A drone's battery box needs its sides, floor and lid closed round 4.9 kg of cells. One design must serve left and right, closing in from the side after the cells are wired. That makes 240 a year, without a large tool.

From the middle of the box's underside (x sideways, y lengthwise, z up):
- End plates, 158 x 103 mm, have their inner faces at y = ±100. Each takes M3 screws at x = 72 and z = 22, 59 and 96.
- The connector needs the floor open to x = 16, from y = 85 to 100 at one end.
- Two studs with 6 mm spigots are bonded into the floor at x = 46.9, y = ±70.
- A 152 x 170.6 mm plate is bonded over the floor, and a 20 mm strip under the lid's middle.
- A plastic sheet, 66.5 x 196 x 0.5 mm, is bonded under each half of the lid, here with its middle at x = 43.5.
- A plastic tray inside each end plate is sealed to the floor, sides and lid. The one away from the connector also fills the floor's opening at its end.

Folded sheet suits 240 a year: one flat gives side wall, half floor, half lid and two end flanges. 5052-H32 takes a 1 mm inside bend in 1 mm sheet without cracking. The bonded floor plate bridges the middle seam and carries the cells to the side walls, so 1 mm is enough.

Each half stops 0.15 mm short of the middle, which leaves a 0.3 mm seam for the strip and floor plate to cover. The flanges are 13 mm wide and have three 4.2 mm holes for clinch nuts, because 1 mm sheet is too thin for M3 threads. Reliefs at the corners let the flanges fold beside the floor and lid.

Turned half round, the same piece makes the other side. For that the connector's opening is cut at both ends, and the tray at the other end fills the spare one. The lid also has six slanted slots, which the plastic sheet closes from inside.

The part in CadQuery (millimetres):

```python
"""Battery shell."""

import math
import cadquery as cq

CLINCH_HOLE = 4.2
HUB_HALF = 114
HUB_CORNER = 46
FACE = (2 * HUB_HALF - HUB_CORNER) / math.sqrt(2)  # from the middle of the drone's octagonal hub to its diagonal faces, where the arms enter
CLAMP_X = -46
CLAMP_Y = 16.3
BOX_HALF, BOX_END, BOX_H, SHELL_T, END_T, SHELL_R, SEAM = 79, 103, 103, 1, 3, 1, 0.15
SHELL_END = BOX_END - END_T
FLANGE_W, FLANGE_GAP, RELIEF = 13, 2.5, 3
END_SCREWS = [(72, z) for z in (22, 59, 96)]
VENTS = [(12, 17, 49, 8), (50, 17, 66, 6), (80, 17, 64, 6), (112, 24, 62, 6), (148, 56, 63, 5), (-63, 17, 27, 5)]  # x + y, from x, to x, width
BAY_HALF, BAY_Y = 16, 85  # opening for the connectors in the floor
STUD_SPIGOT = (6, 0.9)
STUD_PLAY = 0.2

# the studs sit over the clamp screws of the drone's diagonal arms
STUD_X = (FACE + CLAMP_X - CLAMP_Y) / math.sqrt(2)
STUD_Y = (FACE + CLAMP_X + CLAMP_Y) / math.sqrt(2)
STUDS = [(STUD_X, STUD_Y), (STUD_X, -STUD_Y)]  # in each of the battery's shells

bend, inner = SHELL_R + SHELL_T, BOX_HALF - SHELL_T
end, tip = SHELL_END - SHELL_T, BOX_HALF - FLANGE_W

shell = (
    cq.Workplane("XZ")
    .moveTo(SEAM, 0)
    .lineTo(BOX_HALF - bend, 0)
    .tangentArcPoint((BOX_HALF, bend), relative=False)
    .lineTo(BOX_HALF, BOX_H - bend)
    .tangentArcPoint((BOX_HALF - bend, BOX_H), relative=False)
    .lineTo(SEAM, BOX_H)
    .lineTo(SEAM, BOX_H - SHELL_T)
    .lineTo(inner - SHELL_R, BOX_H - SHELL_T)
    .tangentArcPoint((inner, BOX_H - SHELL_T - SHELL_R), relative=False)
    .lineTo(inner, SHELL_T + SHELL_R)
    .tangentArcPoint((inner - SHELL_R, SHELL_T), relative=False)
    .lineTo(SEAM, SHELL_T)
    .close()
    .extrude(SHELL_END, both=True)
)

# corner reliefs
reliefs = (
    cq.Workplane("XY")
    .pushPoints([(BOX_HALF - FLANGE_GAP / 2, s * (SHELL_END - RELIEF / 2)) for s in (-1, 1)])
    .rect(FLANGE_GAP, RELIEF)
    .extrude(BOX_H)
)
shell = shell.cut(reliefs)

# end flanges
flange = (
    cq.Workplane("XY", origin=(0, 0, FLANGE_GAP))
    .moveTo(BOX_HALF, SHELL_END - RELIEF)
    .lineTo(BOX_HALF, SHELL_END - bend)
    .tangentArcPoint((BOX_HALF - bend, SHELL_END), relative=False)
    .lineTo(tip, SHELL_END)
    .lineTo(tip, end)
    .lineTo(inner - SHELL_R, end)
    .tangentArcPoint((inner, end - SHELL_R), relative=False)
    .lineTo(inner, SHELL_END - RELIEF)
    .close()
    .extrude(BOX_H - 2 * FLANGE_GAP)
)
shell = shell.union(flange).union(flange.mirror("XZ"))

# connector openings
bays = (
    cq.Workplane("XY")
    .pushPoints([(BAY_HALF / 2, s * (BAY_Y + SHELL_END) / 2) for s in (-1, 1)])
    .rect(BAY_HALF, SHELL_END - BAY_Y)
    .extrude(SHELL_T)
)
shell = shell.cut(bays)

# end screws and studs
shell = shell.cut(cq.Workplane("XZ").pushPoints(END_SCREWS).circle(CLINCH_HOLE / 2).extrude(SHELL_END, both=True))
shell = shell.cut(cq.Workplane("XY").pushPoints(STUDS).circle((STUD_SPIGOT[0] + STUD_PLAY) / 2).extrude(SHELL_T))

# vents
for total, x0, x1, width in VENTS:
    middle = (x0 + x1) / 2
    vent = (
        cq.Workplane("XY", origin=(0, 0, BOX_H - SHELL_T))
        .pushPoints([(middle, total - middle)])
        .slot2D((x1 - x0) * math.sqrt(2) + width, width, -45)
        .extrude(SHELL_T)
    )
    shell = shell.cut(vent)

result = shell
```
